Under the turning floor of a small arm's turret lie a fixed square foot and a running belt, and this part closes them in and gives the arm's leads a smooth round surface to wrap on as the turret swings 150 degrees each way. From the plate's top as zero, the turret's underside is at 45 mm; the foot is 104 mm square with 6 mm corners, and the belt leaves it toward a pulley 111 mm from the axis, 72.5 degrees to the right of ahead, where it is 56 mm wide at 56 mm from the axis. The part turns with the turret, whose floor has room for screw heads at 30, 85 and 160 degrees to the left of ahead. It carries only the drag of the leads, indoors, and two are built a year.

The foot's corners set the inside. They reach 46 x 1.414 + 6 = 71 mm from the axis, so an inner radius of 75 lets the skirt pass them with 4 mm to spare.

The wall is 9 thick, far more than the leads' drag needs, because the M3 inserts sit in its top edge: a 4 mm hole leaves 2.5 on each side. Three screws come down through the turret's floor at the places given.

It starts 1 mm above the plate, so that it never rubs and no lead slips under it, and ends flush against the turret at 45.

The side toward the pulley is cut off straight, 56 from the axis. At the inner face the opening is 100 mm wide, against the belt's 56, so the belt runs out well clear of both edges. The cut's edges are rounded by 0.8 where leads may touch.

PETG, printed upright, gives the round face without support.

CAD program (FreeCAD, mm):

```python
"""Skirt."""

import math
import FreeCAD as App
import Part
from FreeCAD import Vector

Z = Vector(0, 0, 1)


def polar(r, angle):
    return r * math.cos(math.radians(angle)), r * math.sin(math.radians(angle))


def ring(d, angles=(45, 135, 225, 315)):
    return [polar(d / 2, a) for a in angles]


def on_z(points, z):
    return [Vector(x, y, z) for x, y in points]


INSERT_L = {3: 5, 4: 6, 5: 8}  # heat-set inserts, in holes of d + 1
FLOOR_Z = 45
TURRET_R = 84
SKIRT_WALL, SKIRT_GAP, SKIRT_CUT = 9, 1, 56
SKIRT_SCREWS = ring(2 * TURRET_R - SKIRT_WALL, (30, 85, 160))
J1_MOTOR_ANGLE = -72.5


def bore(shape, points, way, d, depth):
    return shape.cut([Part.makeCylinder(d / 2, depth, p, way) for p in points])


def insert_holes(shape, points, way, m, depth=None):
    return bore(shape, points, way, m + 1, depth or INSERT_L[m] + 3)


def arc_points(r):
    """Start, middle and end of the arc that the belt's way out leaves of a circle."""
    half = math.degrees(math.acos(SKIRT_CUT / r))
    angles = (J1_MOTOR_ANGLE + half, J1_MOTOR_ANGLE + 180, J1_MOTOR_ANGLE - half)
    return on_z(ring(2 * r, angles), SKIRT_GAP)


outer = arc_points(TURRET_R)
inner = arc_points(TURRET_R - SKIRT_WALL)
plan = Part.Wire([
    Part.Arc(*outer).toShape(),
    Part.makeLine(outer[2], inner[2]),
    Part.Arc(*reversed(inner)).toShape(),
    Part.makeLine(inner[0], outer[0]),  # the belt's way out
])
skirt = Part.Face(plan).extrude(Z * (FLOOR_Z - SKIRT_GAP))

# the four upright edges at the belt's way out
corners = [e for e in skirt.Edges if e.BoundBox.ZLength > 1]
skirt = skirt.makeFillet(0.8, corners)
skirt = insert_holes(skirt, on_z(SKIRT_SCREWS, FLOOR_Z), -Z, 3)

result = skirt
Part.show(result)
```
